Design the sheet for a servo motor's stator stack, 180 mm long. At 216,000 sheets a year, it is among our most numerous parts.

The stack sits in an aluminium bore of 175 mm. An eight-pole rotor, 108.6 mm across, turns inside with a 0.7 mm gap, at 1,500 rpm. Flux is 4.2 mWb a pole.

The winding has 36 coils, two sides to a slot, each of nine turns of three 1.06 mm wires. The wires are drawn in from the bore; liners are 0.25 mm thick, and a 4.2 × 1 mm wedge closes each slot.

Peak torque is 96 N m. When hot, the frame loosens, and screw points 4 mm across then hold the stack. They reach in to a radius of 84.5 mm along two opposite lines, each midway between two slots.

Eight poles at 1,500 rpm give 100 Hz, so thin sheet matters. I use M400-50A, 0.5 mm thick, and stamp it in a progressive die, which this quantity easily pays for.

The 36 slots have parallel teeth 5.2 mm wide. A pole spans 4.5 teeth, so peak tooth flux is π/2 × 4.2e-3 / (4.5 × 0.0052 × 0.18) = 1.57 T, below saturation. The ring behind the slots is 11.5 mm and carries about 1.0 T.

Each slot is about 122 mm² for 48 mm² of copper, a fill of 39%, which leaves room for enamel, liner and wedge. Its 3 mm mouth passes the wires singly; the tooth tips retain the wedge.

The bore is 110 mm. The outside is 175.08 mm for a light shrink fit. Two notches, 4.4 mm wide and 3.2 mm deep, take the screw points. They lie behind teeth, where the iron is deepest.

The part in FreeCAD (millimetres):

```python
"""Stator lamination."""

import math

import FreeCAD as App
import Part
from FreeCAD import Vector

SHEET_T = 0.5
STATOR_D, STATOR_BORE = 175, 110
STATOR_PRESS = 0.08
DOG_D = 4
DOG_L = 3
LOCK_PLAY = 0.4
LOCK_TURN = 5
SLOTS, TOOTH_W, SLOT_MOUTH, TIP_R, SLOT_FROM, SLOT_TO, SLOT_R = 36, 5.2, 3, 56, 57, 76, 1


def polar(radius, angle):
    return radius * math.cos(math.radians(angle)), radius * math.sin(math.radians(angle))


def turned(points, angle):
    """Outline points turned about the origin; a corner's radius stays with it."""
    c, s = polar(1, angle)
    return [(x * c - y * s, x * s + y * c, *rest) for x, y, *rest in points]


def rounded(points):
    """A flat shape through points; a third number rounds that corner."""
    corners = [Vector(p[0], p[1], 0) for p in points]
    edges, starts, ends = [], [], []
    for i, p in enumerate(points):
        corner = corners[i]
        if len(p) == 3:
            back = (corners[i - 1] - corner).normalize()
            ahead = (corners[(i + 1) % len(corners)] - corner).normalize()
            half = back.getAngle(ahead) / 2
            length = p[2] / math.tan(half)
            first, last = corner + back * length, corner + ahead * length
            middle = corner + (back + ahead).normalize() * (p[2] / math.sin(half) - p[2])
            arc = Part.Arc(first, middle, last).toShape()
        else:
            first, last, arc = corner, corner, None
        if ends:
            edges.append(Part.LineSegment(ends[-1], first).toShape())
        if arc:
            edges.append(arc)
        starts.append(first)
        ends.append(last)
    edges.append(Part.LineSegment(ends[-1], starts[0]).toShape())
    return Part.Face(Part.Wire(edges))


def slot_half(radius, inset=0.0):
    """Half the slot's width at a radius, between parallel teeth."""
    angle = math.pi / SLOTS
    return radius * math.tan(angle) - (TOOTH_W / 2 + inset) / math.cos(angle)


def slot_band(start, end, inset):
    return [(start, -slot_half(start, inset)), (end, -slot_half(end, inset)), (end, slot_half(end, inset)), (start, slot_half(start, inset))]


def slot_outline():
    """One slot along +X, its mouth running out into the bore."""
    body, inside = slot_band(SLOT_FROM, SLOT_TO, 0), STATOR_BORE / 2 - 1
    return [(inside, -SLOT_MOUTH / 2), (TIP_R, -SLOT_MOUTH / 2), body[0], (*body[1], SLOT_R), (*body[2], SLOT_R), body[3], (TIP_R, SLOT_MOUTH / 2), (inside, SLOT_MOUTH / 2)]


def lock_notch():
    """A notch behind a tooth, for the lock screws' points."""
    floor, rim, half = STATOR_D / 2 - DOG_L - LOCK_PLAY / 2, STATOR_D / 2 + 1, (DOG_D + LOCK_PLAY) / 2
    return turned([(floor, -half, 0.3), (rim, -half), (rim, half), (floor, half, 0.3)], LOCK_TURN)


def cutters(face, count):
    """Cutters through the sheet, evenly spaced about its axis."""
    tool = face.translated(Vector(0, 0, -1)).extrude(Vector(0, 0, SHEET_T + 2))
    return [tool.rotated(Vector(0, 0, 0), Vector(0, 0, 1), i * 360 / count) for i in range(count)]


slot, notch = rounded(slot_outline()), rounded(lock_notch())

# The rim's seam lies in a notch, the bore's in a slot mouth
disc = Part.makeCylinder((STATOR_D + STATOR_PRESS) / 2, SHEET_T)
disc = disc.rotated(Vector(0, 0, 0), Vector(0, 0, 1), LOCK_TURN)
bore = Part.makeCylinder(STATOR_BORE / 2, SHEET_T + 2, Vector(0, 0, -1))
lamination = disc.cut(bore).cut(cutters(slot, SLOTS) + cutters(notch, 2))

result = lamination
Part.show(result)
```
